Where the two supply leads enter a heater mat, they lie in open slots on its vessel side. We need something to close those slots, insulate the joints (120 V, tested at 1,250 V) and help hold the leads against a 50 N tug.

Datum: the mat's rim, on the centre line between the leads. The mat's inner face has a 100.5 mm radius. The leads are 1.7 mm in diameter, cross the rim at x = ±3 mm and stand 0.75 mm proud of that face. The slots are 3 mm wide and end at x = ±8 mm, 24 mm in from the rim; crimps inside the mat go on to 27 mm. A 10 mm washer is centred at x = 19.7 mm, 10 mm in.

The part is pressed against a 203.2 mm vessel, so it should be soft and low. It goes through the mat's own cure, at about 170 °C and 3 bar. Expect 2,000 a year.

A patch of uncured silicone suits this: under heat and pressure it flows round the leads and vulcanises to the mat, with no glue. It is cut flat on a steel-rule die and curled on to the inner face.

At 1.5 mm thick it leaves 0.75 mm of rubber under the leads. The body is 26 mm wide, which laps the slots by 3.5 mm at each side and clears the washer by 1.7 mm. It runs from 1 to 30 mm in from the rim, 3 mm past the crimps. Its corners have a 3 mm radius.

At the rim three lobes, each 4.3 mm wide, reach 2.5 mm outside the mat. The two notches between them are 1.7 mm wide, the leads' own diameter, so each lead leaves with soft rubber on both sides. The notch roots are rounded at 0.8 mm so that a sideways pull does not start a tear.

The model, in build123d:

```python
"""Lead cap. A patch on the inner face that seals slots and joints; the leads come out between its three lobes."""

from build123d import *

BORE_R = 100.5
WIDTH = 203
LEAD_D = 1.7
LEAD_PITCH = 6
LOBE_OUT = 2.5
LOBE_R = 1.8
CAP_W, CAP_L, CAP_T, CAP_CORNER, CAP_Y, ROOT_R = 26, 29, 1.5, 3, 1, 0.8
LYING = (90, 0, 0)


def cap_outline():
    with BuildSketch() as outline:
        with Locations((0, CAP_Y)):
            RectangleRounded(CAP_W, CAP_L, CAP_CORNER, align=(Align.CENTER, Align.MIN))
            with GridLocations(LEAD_PITCH, 0, 3, 1):
                RectangleRounded(LEAD_PITCH - LEAD_D, 2 * (CAP_Y + LOBE_OUT), LOBE_R)
        roots = outline.vertices().filter_by(lambda v: abs(v.Y - CAP_Y) < 0.01 and abs(v.X) < 1.5 * LEAD_PITCH)
        fillet(roots, ROOT_R)
    return outline.face()


outline = cap_outline()
with BuildPart() as cap:
    extrude(outline, amount=2 * CAP_T, both=True)
    with Locations((0, 0, -BORE_R)):
        Cylinder(BORE_R, WIDTH, rotation=LYING, mode=Mode.INTERSECT)
        Cylinder(BORE_R - CAP_T, WIDTH, rotation=LYING, mode=Mode.SUBTRACT)

result = cap.part
```
